Job: the right-hand end wall of a player's console that hangs on a door. Origin at the middle of the console's top rear edge.

The console's outer faces are 238 mm to the right, 142 mm forward and 155 mm down. Its upright front corner has a 26 mm outside radius, like the top shell above, whose lower edge is 29 mm down. A front band ends 208.4 mm to the right. The back plate is 2 mm thick, inside the wall.

A lamp inside should glow through the end. The tinted pane is glued to the inner face from 24 to 116 mm forward and from 26 to 131 mm down, and at least 70 x 80 mm of it must show. Visitors lean on the console; this end takes 150 N down at 116 mm forward. 100 a year, painted indoors.

I use 1.2 mm DC01, laser-cut and then rolled round the front corner to the 26 mm radius. At this volume a rolled corner needs no tool of its own. The piece is welded to its neighbours and powder coated with them.

The wall runs from 29 to 155 mm down, so it butts under the top shell. At the front it carries 3 mm past the end of the curve, which puts the seam on flat metal and leaves 0.6 mm to the band.

The light opening is cut from the top edge: 79 mm wide and 92 mm high. The pane laps it by 3 mm at the front and 10 mm at the rear and below.

That leaves a 34 mm strip along the bottom to carry the load. At its rear end the lever is 82 mm, so the stress is 150 x 82 / (1.2 x 34² / 6) = 53 MPa, well inside what DC01 stands.

The part in CadQuery (millimetres):

```python
"""Right console end."""

import cadquery as cq

CONSOLE_HALF, CONSOLE_D, CONSOLE_H, CONSOLE_R, CONSOLE_T = 238, 142, 155, 26, 1.2
CONSOLE_LAND = 3
CONSOLE_SKIRT = 34

FLAT_X, FLAT_Y = CONSOLE_HALF - CONSOLE_R, CONSOLE_R - CONSOLE_D  # where its round edges begin
BAND_TOP = -CONSOLE_R - CONSOLE_LAND

end = (
    cq.Workplane("XY", origin=(0, 0, -CONSOLE_H))
    .moveTo(FLAT_X - CONSOLE_LAND, -CONSOLE_D)
    .lineTo(FLAT_X, -CONSOLE_D)
    .tangentArcPoint((CONSOLE_HALF, FLAT_Y), relative=False)
    .lineTo(CONSOLE_HALF, 0)
    .lineTo(CONSOLE_HALF - CONSOLE_T, 0)
    .lineTo(CONSOLE_HALF - CONSOLE_T, FLAT_Y)
    .tangentArcPoint((FLAT_X, CONSOLE_T - CONSOLE_D), relative=False)
    .lineTo(FLAT_X - CONSOLE_LAND, CONSOLE_T - CONSOLE_D)
    .close()
    .extrude(CONSOLE_H + BAND_TOP)
)

opening = cq.Workplane("XY", origin=(FLAT_X, FLAT_Y + CONSOLE_LAND, CONSOLE_SKIRT - CONSOLE_H)).box(
    2 * CONSOLE_R,
    -CONSOLE_SKIRT - FLAT_Y - CONSOLE_LAND,
    CONSOLE_H - CONSOLE_SKIRT,
    centered=False,
)

result = end.cut(opening)
```
